- Purpose: a short post at the front of a bureau, between the top drawer and the sliding bar that supports the open desk.
- Datum: middle of its front bottom edge; x toward the bar, y back, z up.
- It stands on an oak rail at z 0 and meets the underside of the oak writing bed at z 112.
- The drawer's side runs at x -12, and the bar's at x 11.5. Neither may rub in normal use.
- Drawer runners begin at y 37 on the rail.
- A block 60 high, glued to this part, fills the gap to the side wall under the bar. A guide for drawer and bar, cut to fit, follows behind.
- The front is visible, and no fixing may show there.
- Worst load: 200 N down, from a person leaning on the bed just above it.
- Heated rooms. Two to a bureau, 200 a year.

Strength hardly matters here: 200 N on a section of 22 x 30 is 0.3 MPa. Position does, because the post stands between two sliding parts. At 22 wide it leaves 1 mm to the drawer and 0.5 to the bar.

It is a plain oak stick, sawn to 112 from planed stock, with one hole in the middle of each end. The holes are 6.1 wide and 13 deep, for half of a 6 x 25 dowel. Dowels set the post's place on rail and bed and stay out of sight.

A depth of 30 puts each hole 15 behind the front, with about 12 of wood before and behind it, and ends 7 short of the runners.

The part in CadQuery (millimetres):

```python
"""Upright."""

import cadquery as cq

DOWEL_D, DOWEL = 6, 25
BED_Z = 673
BOARD = 20
RAIL_ZS = (541, 380, 194)
UPRIGHT = 22
UPRIGHT_DEPTH = 30
UNDER_BED = BED_Z - BOARD

high = UNDER_BED - RAIL_ZS[0]

upright = (
    cq.Workplane("XY")
    .box(UPRIGHT, UPRIGHT_DEPTH, high, centered=(True, False, False))
    .faces(">Z")
    .workplane(centerOption="CenterOfMass")
    .hole(DOWEL_D + 0.1, DOWEL / 2 + 0.5)
    .faces("<Z")
    .workplane(centerOption="CenterOfMass")
    .hole(DOWEL_D + 0.1, DOWEL / 2 + 0.5)
)

result = upright
```
